- Pulley body for a diamond wire saw; 42 a year.
- Datum: the front face of its steel hub, 150 mm in diameter, with six M10 screws on a 126 mm circle.
- The hub's front bearing, 90 mm outside, stands 3 mm proud of that face. It must be held in the hub, and the wheel must run true to it.
- The wire runs at 220 mm radius, in a plane 3 mm behind the hub face.
- It lies in a bought polyurethane ring, 20 mm wide and 420 mm inside, which is bonded in and needs support on both flanks.
- A cap with an 80 mm spigot, 2 mm long, centres on the wheel's front.
- The axle stands still in the wheel's bore; its locknut, 70 mm in diameter, reaches 14 mm ahead of the hub face.
- Room: 240 mm radius, 80 mm behind the hub face and 35 mm ahead of it.
- Load: two strands of 2.4 kN; on one wheel also 150 Nm of drive torque.
- Speed up to 1736 rpm, stopped within seconds; wet grit.

Seven of these must stop together, so weight at the rim counts. In 6061-T6 the wheel is about 8 kg; the same shape in steel would be 24.

A groove 20 mm wide and 18 mm deep holds the liner, between two 10 mm flanks that reach 456 mm diameter. The rim is 40 mm wide and centred on the wire plane. The web is 17 mm thick and lies against the hub face; behind it a 400 mm pocket takes out metal and makes room for the hub's flange.

A 90 mm seat, 3 mm deep, fits over the projecting bearing and centres the wheel on it. The bore then narrows to 80 mm: this lip keeps the bearing in the hub, and its front end centres the cap. Six 11 mm holes take the screws.

The blank is a plasma-cut disc. Pocket, seat, rim and groove are milled in one set-up, because any error between seat and groove would shake the wire at 1736 rpm.

The model, in CadQuery:

```python
"""Wheel. The front bearing centres it, and it holds that bearing in the hub.

z runs forward from the face that the axle is mounted on; the hub face, the brief's datum, lies at z = 89.
"""

import cadquery as cq

MOUNT = 86
WHEEL_R = 228
WHEEL_W = 40
LINER_W = 20
LINER_R = 210
BEARING = (50, 90, 20)  # 6210
BEARING_Z = (42, 72)
HUB_Z = (30, 89)
HUB_BOLT_R = 63
NUT_Z, WHEEL_FACE = BEARING_Z[1] + BEARING[2], MOUNT + WHEEL_W / 2

WHEEL_BACK, WHEEL_POCKET_R, WHEEL_BORE = MOUNT - WHEEL_W / 2, 200, 80

groove = (MOUNT - LINER_W / 2, MOUNT + LINER_W / 2)
wheel = (
    cq.Workplane("XZ")
    .polyline([
        (WHEEL_BORE / 2, WHEEL_FACE),
        (WHEEL_R, WHEEL_FACE),
        (WHEEL_R, groove[1]),
        (LINER_R, groove[1]),
        (LINER_R, groove[0]),
        (WHEEL_R, groove[0]),
        (WHEEL_R, WHEEL_BACK),
        (WHEEL_POCKET_R, WHEEL_BACK),
        (WHEEL_POCKET_R, HUB_Z[1]),
        (BEARING[1] / 2, HUB_Z[1]),
        (BEARING[1] / 2, NUT_Z),
        (WHEEL_BORE / 2, NUT_Z),
    ])
    .close()
    .revolve(360, (0, 0, 0), (0, 1, 0))
    .faces(">Z")
    .workplane(origin=(0, 0, 0))
    .polarArray(HUB_BOLT_R, 0, 360, 6)
    .hole(11, WHEEL_W)
)

result = wheel
```
